A cover is needed for an opening in the flat deck of an outdoor vehicle, where mechanics reach motor plugs now and then. From the opening's centre, the hole measures 110 × 118 mm; eight M2.5 threads run right through the 3 mm deck round it, at the corners and mid-sides of a 127 × 135 mm rectangle. A soft foam gasket, 3 mm wide and 2 mm thick, starts 0.5 mm outside the opening and lies in a 1.3 mm deep rebate. The cover sees rain, sun and dust. It carries the gasket's push and a hand, and the one at the vehicle's rear also a payload of up to 2 kg on its middle. Four a year are wanted.

Four covers a year do not justify a tool, so this one is printed in ASA, which stands sunlight, and then painted.

The plate is 136 × 144 mm and 1.5 mm thick. A sheet that thin would bow between screws, so its middle rises 5 mm as a panel with sloping sides. The hollow under the panel stops 1 mm inside the opening. The underside is therefore flat and solid over the whole gasket, and resting on the deck it squeezes the foam from 2 to 1.3 mm, about a third.

The payload may stand on a small foot, so its 20 N are taken on a spot 20 mm across in the middle of the 108 × 116 mm hollow. Reckoned as a flat sheet that merely rests on its edges, the panel sees 3 × 20 / (2π × 1.5²) × (1.35 × ln(2 × 108 / (π × 10)) + 0.52) = 13 MPa, where ASA bears about 40 MPa.

The 2.9 mm screw holes sit in the 8 mm flat rim. Their edges lie 3.5 mm outside the foam, so water that creeps under a screw's head is still outside the foam. It could still run down the thread and through the deck, which the foam cannot stop. Each screw therefore gets a thread locker that is safe for plastics and seals the thread, and gets it afresh whenever the cover has been off.

The part in OpenSCAD (millimetres):

```openscad
// End hatch.

$fn = 96;

CLEAR = 2.9;  // M2.5 clearance hole, ISO 273 medium
END_HATCH = [136, 144];
END_OPENING = [110, 118];
HATCH_T = 1.5;
HATCH_RISE = 5;
HATCH_RIM = 8;
HATCH_R = 7;
HATCH_TAPER = 35;
HATCH_SCREWS = [
    for (i = [-1:1], j = [-1:1]) if (i != 0 || j != 0)
        [i * (END_HATCH[0] / 2 - 4.5), j * (END_HATCH[1] / 2 - 4.5)]
];
eps = 0.01;

module rounded_rectangle(size, r) {
    offset(r = r) square([size[0] - 2 * r, size[1] - 2 * r], center = true);
}

module opening_outline(size, grow = 0) {
    rounded_rectangle([size[0] + 2 * grow, size[1] + 2 * grow], HATCH_R + grow);
}

// One tapered corner of the panel, its top edge rounded; it reaches eps below z = 0.
module panel_corner(r, fillet) {
    top_r = r - HATCH_RISE * tan(HATCH_TAPER);
    x = top_r - fillet * tan((90 - HATCH_TAPER) / 2);
    steps = 16;
    rotate_extrude()
        polygon(concat(
            [[0, -eps], [r, -eps], [r, 0]],
            [for (k = [0:steps])
                let (a = HATCH_TAPER + (90 - HATCH_TAPER) * k / steps)
                [x + fillet * cos(a), HATCH_RISE - fillet + fillet * sin(a)]],
            [[0, HATCH_RISE]]
        ));
}

module panel(size, inset = 0) {
    r = HATCH_R + 2 - inset;
    dx = size[0] / 2 - HATCH_RIM - inset - r;
    dy = size[1] / 2 - HATCH_RIM - inset - r;
    hull()
        for (x = [-dx, dx], y = [-dy, dy])
            translate([x, y, 0]) panel_corner(r, 4 - inset);
}

// A flat rim round a raised panel of the same thickness, hollow only within the room given as a child.
module hatch_blank(size) {
    difference() {
        union() {
            linear_extrude(HATCH_T) rounded_rectangle(size, HATCH_R);
            translate([0, 0, HATCH_T]) panel(size);
        }
        intersection() {
            panel(size, HATCH_T);
            translate([0, 0, -1]) linear_extrude(HATCH_RISE + 2) children();
        }
    }
}

difference() {
    hatch_blank(END_HATCH) opening_outline(END_OPENING, -1);  // flat and solid over the whole gasket
    for (p = HATCH_SCREWS)
        translate([p[0], p[1], -eps]) cylinder(d = CLEAR, h = HATCH_T + 2 * eps);
}
```
